Between the lid and the barrel of a 32 A outdoor socket, something soft must keep water out to 1 m depth, and do so again after years of opening, from -20 to +40 °C. The lid offers a flat face from 28 to 41.8 mm radius about the socket's axis and locks 1.7 mm above the barrel's mouth; the mouth is a land only 1 mm wide at about 40 mm radius, but at four places, where screw heads pass outside the barrel, it bends inward to a radius of 35.4 mm. Inside the barrel, the flat brim of the contact insert lies 0.5 mm below the mouth, from 32.5 to 39.1 mm radius. Locking is by hand, so it must close with little force, and 12,000 a year are needed.

Hand force and a 1.7 mm gap call for something much softer than solid rubber. I take closed-cell EPDM foam, whose closed cells don't soak up water and which stands weather. At 2.5 mm thick it is squeezed by 0.8 mm, or 32%.

The land is not a circle, yet the seal can be one if it is wide enough. An inner radius of 34.5 mm covers the four inward bends with 0.9 mm to spare. The outer radius of 41.5 mm stays just within the lid's flat face. That makes a plain ring, 69 × 83 mm, with no angle to watch when it is stuck on.

A flat ring of constant thickness is cut from self-adhesive sheet with a steel-rule die. The narrow land does the rest: only a thin line of foam is squeezed by the full 0.8 mm. The insert's brim, 0.5 mm lower, also touches the foam, but squeezes it by just 0.3 mm, or 12%. At about 0.02 N/mm² on at most 1,060 mm², that adds some 20 N, which a hand closes easily.

CAD program (CadQuery, mm):

```python
"""Lid seal 32A 5P."""

import cadquery as cq

SEAL_T = 2.5  # closed-cell EPDM sponge, before it is squeezed
LID_SEAL_W = 7

barrel = 41.5


def washer(bore, outside, thick):
    return cq.Workplane("XY").circle(outside / 2).circle(bore / 2).extrude(thick)


result = washer(2 * (barrel - LID_SEAL_W), 2 * barrel, SEAL_T)
```
